Each drive wheel of a 37 kg robot turns on a fixed axle, which this piece hangs from the deck. Datum: axle axis at the piece's inner face; x fore and aft, y up, z outward, mm.

- Deck underside: y 121, M6 screws from above at x ±18, z 11.5.
- Braces on the inner face: M5 at x ±18, y 93; on the left side also at y 55.
- Axle: 15 diameter, from z 5 outward, with a flat underneath 6 below the axis, centred on z 17. It must come out downwards.
- A separate cap, 60 × 16 × 12, presses up on the flat with M6 screws at x ±18, z 17.
- The wheel's turning hub begins at z 27.
- Loads: 545 N upward at z 54; 12 N m of motor torque on the axle.
- The same piece must serve left and right. 800 a year, wet.

The turning hub leaves 27 mm, and the axle wants as long a grip as it can get, so the leg is 26 mm thick and holds 21 mm of axle. It is milled from 6061-T6 flat bar, 60 wide.

The saddle is a 15.04 mm slot, round at the top and open below, so the wheel drops out once the cap is off. The leg's foot ends 5 mm below the axis and the flat lies at 6. That 1 mm gap makes the cap clamp the axle and not the leg. The flat is 9 mm wide, so 12 N m tries to lift the cap with 12 / 0.0045 = 2.7 kN, well within what two M6 screws hold.

A bump tips the leg about its outer top edge: 545 × 28 / 14.5 = 1.05 kN, shared by the two deck screws in tapped holes 17 mm deep. All holes are symmetrical about the middle, with both brace pairs always present, so one leg fits either side.

The part in OpenSCAD (millimetres):

```openscad
// Leg. Origin on the axle, in the leg's inner face; y runs up the leg, z outward.

$fn = 96;
eps = 0.01;

SIDES = [1, -1];                              // left, right
DECK_Z = 216;
WING_Y = 182;
WING_RIVET_Y = WING_Y + 11.5;
LEG_W = 60;
LEG_T = 26;
LEG_SCREW_X = 18;
LEG_SIDE_Z = 188;
BRACE_SCREW_Z = 150;
CAP_Y = 17;
WHEEL_R = 95;
AXLE_FLAT = 6;
CLAMP_D = 15;

UP = [0, 0, 0];
LEFT = [-90, 0, 0];
RIGHT = [90, 0, 0];

LEG_SIDE_SCREWS = [for (s = SIDES) [s * LEG_SCREW_X, LEG_SIDE_Z]];
WALL_ARM_SCREWS = concat(LEG_SIDE_SCREWS, [for (s = SIDES) [s * LEG_SCREW_X, BRACE_SCREW_Z]]);
LEG_TOP = DECK_Z - WHEEL_R;                   // from the axle
LEG_FOOT = 1 - AXLE_FLAT;                     // the cap bears on the flat, 1 short of the leg
LEG_SADDLE = CLAMP_D + 0.04;

// A blind hole into the face at start.
module bore(d, start, length, way = UP) {
    translate(start) rotate(way) translate([0, 0, -eps])
        cylinder(d = d, h = length + eps);
}

module slot(width, a, b) {
    hull()
        for (p = [a, b])
            translate(p) circle(d = width);
}

module rounded(radius) {
    offset(r = radius) offset(delta = -radius) children();
}

module leg() {
    difference() {
        linear_extrude(LEG_T)
            difference() {
                rounded(2)
                    translate([-LEG_W / 2, LEG_FOOT])
                        square([LEG_W, LEG_TOP - LEG_FOOT]);
                slot(LEG_SADDLE, [0, -20], [0, 0]);
            }
        for (s = SIDES) {
            bore(6, [s * LEG_SCREW_X, LEG_TOP, WING_RIVET_Y - WING_Y], 17, RIGHT);
            bore(6, [s * LEG_SCREW_X, LEG_FOOT, CAP_Y], 15, LEFT);
        }
        for (p = WALL_ARM_SCREWS)             // one leg serves both sides
            bore(5, [p[0], p[1] - WHEEL_R, 0], 12);
    }
}

leg();
```
